An optical encoder sits on the rear bracket of a servo motor. Its base carries the sensor board and has to be turned a few degrees to set the commutation angle, then locked. Heights are from the bracket's face; angles are from +X.

- Bracket: 23 H7 bore, three M3 threads at radius 21.2 mm, 130/210/330°. Adjustment ±4°.
- Board: underside at 15 mm; M2.5 screws at radius 21.2 mm, 30/150/270°; 2.5 mm dowels at the same radius, 18 and 162°, standing 2 mm up.
- Dust ring: seat at 3.5 mm, M2.5 screws at radius 21.2 mm, 100 and 245°.
- Emitter at radius 14.5 mm, 180°: its legs reach down to 2 mm, and its wires leave outward.
- A 16 mm hub turns through the middle.
- The cover's bore is 55 mm; its four screw bosses, at 64, 116, 244 and 296°, reach in to radius 25.1 mm.
- About 105 °C; 30,000 a year.

The board's position sets the optics, so posts and plate are one piece: an A380 die casting, 49.6 mm across. Only the working faces are cut.

A turned spigot of 22.98 mm, 2 mm long, centres the base in the bracket and lets it rotate. Three curved slots, 3.4 mm wide, give the ±4°. The plate is 3.5 mm thick, which puts the dust ring's seat at its height.

Three posts rise to 15 mm and are faced together, so the board lies flat. Two are lengthened to take a dowel hole beside the screw thread; the holes are reamed to 2.49 mm for a press fit. The posts taper by 1.5° a side to leave the die.

An 18 mm bore clears the hub by 1 mm. At 180° a 5 mm slot runs out through the rim for the emitter's legs and wires.

The model, in build123d:

```python
"""Encoder base. Z runs to the rear from the motor's mounting face; the bracket's face, from which the brief counts heights, is at z = 95.5 (PLATFORM_TO)."""

import functools
import math
from build123d import *

M3_CLEAR = 3.4
PITCH = {2.5: 0.45, 3: 0.5, 8: 1.25}
DRILL_POINT = 140
STOCK = 0.5  # on the cut faces of castings
POCKET_DRAFT = 5
CAST_FILLET, LEAD_IN = 1, 0.5
DOWEL_D = 2.5
DOWEL_GRIP = 0.01
PILOT_DRILL = 2.3
REAR_BORE = 23
PLATFORM_TO = 95.5
BLIND_M25 = 5.4
TAP_RUN = 1
BASE_D, BASE_T, BASE_BORE, BASE_SPIGOT_H, BASE_PLAY = 49.6, 3.5, 18, 2, 0.02  # spigot f6
BASE_TO = PLATFORM_TO + BASE_T
POST_R, POST_D, POST_DRAFT, POST_ANGLES, SLOT_ANGLES, SLOT_SWING = 21.2, 5, 1.5, (30, 150, 270), (130, 210, 330), 8
DOWEL_ANGLES = (18, 162)
DOWEL_DEPTH = 4
TRACK_R, TRACK_ANGLE, WINDOW_W = 14.5, 180, 5
DUST_ANGLES = (100, 245)
BOARD_AT = 110.5
OUTLET_DRAFT = 3


def polar(r, angle):
    return r * math.cos(math.radians(angle)), r * math.sin(math.radians(angle))


def lean(length, angle):
    """How far a face at that angle moves over a length."""
    return length * math.tan(math.radians(angle))


def level(z):
    return Plane.XY.offset(z)


HEAD = (Align.CENTER, Align.CENTER, Align.MAX)


def keyhole_outline(width, reach):
    """A slot that is round about the origin and runs out along +X."""
    with BuildSketch() as outline:
        with Locations((reach / 2, 0)):
            SlotCenterToCenter(reach, width)
    return outline.face()


def drafted(outline, start, end, draft):
    """A sketch drawn out along Z; it narrows on its way by the draft."""
    with BuildPart() as body:
        with BuildSketch(level(start)):
            add(outline)
        extrude(amount=end - start, taper=draft)
    return body.part


def turned(profile, rounded=(), radius=CAST_FILLET):
    """A profile of (radius, z) revolved about Z; the corners listed are rounded."""
    with BuildPart() as body:
        with BuildSketch(Plane.XZ) as section:
            Polygon(*profile, align=None)
            if rounded:
                fillet([v for v in section.vertices() if any(math.dist((v.X, v.Y), profile[k]) < 1e-6 for k in rounded)], radius)
        revolve(axis=Axis.Z)
    return body.part


def tapped_hole(d, depth):
    """A blind tapped hole from z = 0 down, with the drill's run and point."""
    core = (d - PITCH[d]) / 2
    return turned([(0, 0), (d / 2, 0), (d / 2, -depth), (core, -depth), (core, -depth - TAP_RUN), (0, -depth - TAP_RUN - lean(core, 90 - DRILL_POINT / 2))])


def reamed_hole(d, depth):
    """A blind reamed hole from z = 0 down, with the run and point of its pilot drill."""
    pilot = PILOT_DRILL / 2
    return turned([(0, 0), (d / 2, 0), (d / 2, -depth), (pilot, -depth), (pilot, -depth - TAP_RUN), (0, -depth - TAP_RUN - lean(pilot, 90 - DRILL_POINT / 2))])


def off_outside(path, way):
    """All that lies beyond an outside cut; way is +1 toward the rear."""
    z = path[0][1] + way
    return turned([*path, (path[-1][0], z), (path[0][0], z)])


POSTS, DOWELS, DUST_HOLES = ([polar(POST_R, a) for a in angles] for angles in (POST_ANGLES, DOWEL_ANGLES, DUST_ANGLES))


@functools.cache
def base_casting():
    face, nose, top = PLATFORM_TO - STOCK, PLATFORM_TO - BASE_SPIGOT_H - STOCK, BOARD_AT + STOCK
    foot = POST_D + 2 * lean(top - BASE_TO, POST_DRAFT)
    with BuildSketch() as posts:
        for screw, dowel in zip(POSTS, DOWELS):
            SlotArc(Edge.make_line(screw, dowel), foot)
        with Locations(POSTS[-1]):
            Circle(foot / 2)
    with BuildSketch() as slots:
        for angle in SLOT_ANGLES:
            with BuildLine(mode=Mode.PRIVATE):
                arc = CenterArc((0, 0), POST_R, angle - SLOT_SWING / 2, SLOT_SWING)
            SlotArc(arc, M3_CLEAR)
        with Locations(Location(polar(TRACK_R + 0.5, TRACK_ANGLE), TRACK_ANGLE)):
            add(keyhole_outline(WINDOW_W, BASE_D / 2 - TRACK_R))
    with BuildPart() as casting:
        add(turned([(BASE_BORE / 2, nose), (REAR_BORE / 2 + STOCK / 2, nose), (REAR_BORE / 2 + STOCK, face), (BASE_D / 2, face),
                    (BASE_D / 2 - lean(BASE_TO - face, OUTLET_DRAFT), BASE_TO), (BASE_BORE / 2 + lean(BASE_TO - nose, POCKET_DRAFT), BASE_TO)], rounded=(2,), radius=STOCK))
        for post in posts.faces():
            add(drafted(post, BASE_TO, top, POST_DRAFT))
        for slot in slots.faces():
            add(drafted(slot, face, BASE_TO + 0.1, -OUTLET_DRAFT), mode=Mode.SUBTRACT)
    return casting.part


BASE_SPIGOT_R, BASE_NOSE = (REAR_BORE - BASE_PLAY) / 2, PLATFORM_TO - BASE_SPIGOT_H
BASE_SPIGOT = [(BASE_BORE / 2 - 1, BASE_NOSE), (BASE_SPIGOT_R - LEAD_IN, BASE_NOSE), (BASE_SPIGOT_R, BASE_NOSE + LEAD_IN), (BASE_SPIGOT_R, PLATFORM_TO), (BASE_D / 2 + 2, PLATFORM_TO)]

with BuildPart() as base:
    add(base_casting())
    add(off_outside(BASE_SPIGOT, -1), mode=Mode.SUBTRACT)
    split(bisect_by=level(BOARD_AT), keep=Keep.BOTTOM)
    with Locations(*[(x, y, BOARD_AT) for x, y in POSTS]):
        add(tapped_hole(2.5, BLIND_M25), mode=Mode.SUBTRACT)
    with Locations(*[(x, y, BOARD_AT) for x, y in DOWELS]):
        add(reamed_hole(DOWEL_D - DOWEL_GRIP, DOWEL_DEPTH + LEAD_IN), mode=Mode.SUBTRACT)
    with Locations(*[(x, y, BASE_TO) for x, y in DUST_HOLES]):
        Cylinder(1.25, BASE_T, align=HEAD, mode=Mode.SUBTRACT)

result = base.part
```
